- Job: hold the two bushes of a heavy vertical pivot, in a boom's swing joint or the rig's centre hinge.
- It is welded into a 50 mm plate, at mid-thickness. The plate's hole will be cut to suit; its rounded end has a radius of at least 125 mm about the axis.
- Bushes: one from each end, 95.08 mm outside, 45 mm long, with a flange 125 mm across and 5 mm thick. They are pressed in.
- The pin is 80 mm and brings grease out at mid-length, between the bushes.
- The joint turns between two cheeks 111 mm apart. Allow 0.5 mm of play at each end.
- A cross plate stands 110 mm from the axis and must leave room for welding.
- Radial load up to 305 kN, slow swinging, wet grit.
- 360 a year.

The cheeks settle the length: 111 less two 5 mm flanges and 1 mm of play leaves 100 mm. Two 45 mm bushes then leave a 10 mm chamber in the middle, where the pin's grease arrives, so the boss needs no port of its own.

I turn it from S355 thick-walled tube, which welds readily to the plate and saves boring out solid bar. The bore is 95 mm straight through, giving the bushes 0.08 mm of press. That is its size after welding: the welds lie right round the seats and can draw them in by more than the press. So I turn the bore to 92 mm first, and it is finished to 95 mm, with its lead-ins, once the boss is welded in, in line with the joint's other boss. With so short a gap between the bushes, a relief would gain nothing.

The outside is 160 mm. That gives a 32.5 mm wall between the weld and the bush seats, leaves 45 mm of plate round the hole, and keeps 30 mm to the cross plate for the torch. In a 50 mm plate the boss stands out 25 mm on each side, enough for a fillet weld all round. The ends have 1 mm lead-ins for pressing. The bushes see 305 kN / (80 × 90) = 42 N/mm².

CAD program (build123d, mm):

```python
"""Short boss."""

from math import acos, sin, tan
from build123d import *

LEAD_IN = 1
BUSH_D = 95
BOSS_D = 160
SHORT_BOSS = 100


def add_face(edges, mode):
    face = Face(Wire(edges))
    add(face if face.normal_at().Z > 0 else -face, mode=mode)


def outline(*corners, mode=Mode.ADD):
    """A closed outline in the open sketch; a third number rounds that corner."""
    points, runs = [Vector(c[0], c[1]) for c in corners], []
    for k, (corner, p) in enumerate(zip(corners, points)):
        if len(corner) == 2:
            runs.append([p])
            continue
        a, b = (points[k - 1] - p).normalized(), (points[(k + 1) % len(points)] - p).normalized()
        half, r = acos(a.dot(b)) / 2, corner[2]
        runs.append([p + a * (r / tan(half)), p + (a + b).normalized() * (r / sin(half) - r), p + b * (r / tan(half))])
    edges = []
    for k, run in enumerate(runs):
        edges.append(Edge.make_line(runs[k - 1][-1], run[0]))
        if len(run) == 3:
            edges.append(Edge.make_three_point_arc(*run))
    add_face(edges, mode)


def half_section(*corners):
    """The (radius, z) section of a round piece, to revolve about Z."""
    with BuildSketch(Plane.XZ) as section:
        outline(*corners)
    return section.sketch


def sleeve_profile(inside, outside, length):
    a, b, c = inside / 2, outside / 2, LEAD_IN
    return [(a, c), (a + c, 0), (b - c, 0), (b, c), (b, length - c), (b - c, length), (a + c, length), (a, length - c)]


SHORT_BOSS_PROFILE = sleeve_profile(BUSH_D, BOSS_D, SHORT_BOSS)

with BuildPart() as part:
    revolve(half_section(*SHORT_BOSS_PROFILE), Axis.Z)

result = part.part
```
